- Gives a robot's metal jaw its grip on pipes, boxes and car parts, which may be wet or oily.
- Seat: a flat face, 42.7 mm long, that narrows toward the jaw's tip. Datum: its wide end, at the corner with the next face.
- Width of the face: 32.4 mm at 4 mm from the datum, 18.8 mm at 41 mm. The first 3.8 mm are taken by a rounded corner.
- Another pad begins just past the narrow end.
- Load: up to 480 N square to the face, and 74 N along it, half of a 15 kg object.
- Worn pads are replaced in the workshop.
- Each robot has two jaws with one such pad each: 60 a year.

Oil rules out natural rubber and EPDM, which swell in it, so the pad is NBR. At 60 a year it is cut from 3 mm sheet, with no mould.

The outline follows the jaw's taper: 30 mm wide at 4 mm from the datum and 18 mm wide at 41 mm. It starts just past the rounded corner, so it lies flat over its whole area. Its edges stay 0.4 to 1.2 mm inside the metal, where they are less likely to be peeled off. The corners are rounded to 2 mm for the same reason.

That gives 888 mm² of contact. The full grip presses with 0.54 MPa, and the object's weight shears the bond with only 0.08 MPa. Glue is therefore enough, and no screw head stands in the gripping face. A worn pad is scraped off and a new one bonded on.

The part in build123d (millimetres):

```python
"""Jaw pad."""

from functools import cache
from build123d import *

PAD_T = 3


def profile(corners, plane=Plane.XY):
    """A sketch of one closed outline. A corner (x, y, r) is rounded."""
    with BuildSketch(plane) as sketch:
        Polygon(*[corner[:2] for corner in corners], align=None)
        for x, y, radius in (corner for corner in corners if len(corner) > 2):
            fillet(sketch.vertices().sort_by_distance((x, y))[0], radius)
    return sketch.sketch


def mirrored(corners):
    """An outline from its right half."""
    return corners + [(-x, *rest) for x, *rest in reversed(corners) if x]


@cache
def make_jaw_pad():
    with BuildPart() as pad:
        extrude(profile(mirrored([(15, 4, 2), (9, 41, 2)])), -PAD_T)
    return pad.part


result = make_jaw_pad()
```
